Each clear acrylic limb of a small animated figure is drawn onto its motor shaft by an M2 pan head screw, 20 mm long, tightened to 0.06 N m. This part takes the force of the screw's head, 4 mm across and 1.6 mm high, and passes it to the limb without crazing it. It stands in a bore 9 mm across and 9 mm deep in the limb's outer face; from the floor of that bore, a 3 mm hole leads on, and the end of the shaft, tapped 4.5 mm deep, lies 15.2 mm below. The part shows as a pale disc at the joint, and nothing may stand proud of the limb. Thirty are needed a year.

A torque of 0.06 N m on an M2 screw gives roughly 150 N. Bearing directly on acrylic around a 3 mm hole, the head would press with about 27 MPa, enough to risk crazing. A ring 8.8 mm across spreads the force to about 3 MPa.

Its floor is 1.5 mm thick. With 15.2 mm down to the shaft, that leaves 3.3 mm of the screw in thread, short of the tapped hole's bottom. Above the floor, a 4.3 mm counterbore takes the head and a screwdriver.

The ring is 9 mm long, so it fills the bore flush, and its 0.2 mm of play lets it drop in by hand. Small chamfers ease the edges. Acetal gives the pale colour and yields slightly under the head. Rings are turned from rod and parted off, and the seat is faced in a second set-up.

CAD program (CadQuery, mm):

```python
"""Hub ring."""

import cadquery as cq

RING_D = 9
RING_T, RING_SEAT, RING_PLAY = 9, 1.5, 0.2
LEAD_IN = 0.3
CLEAR = 2.4
HEAD_BORE = 4.3

ring = (
    cq.Workplane("XY")
    .circle((RING_D - RING_PLAY) / 2)
    .extrude(RING_T)
    .edges("%CIRCLE")
    .chamfer(LEAD_IN)
    .faces(">Z")
    .workplane(origin=(0, 0, RING_T))
    .cboreHole(CLEAR, HEAD_BORE, RING_T - RING_SEAT)
)

result = ring
```
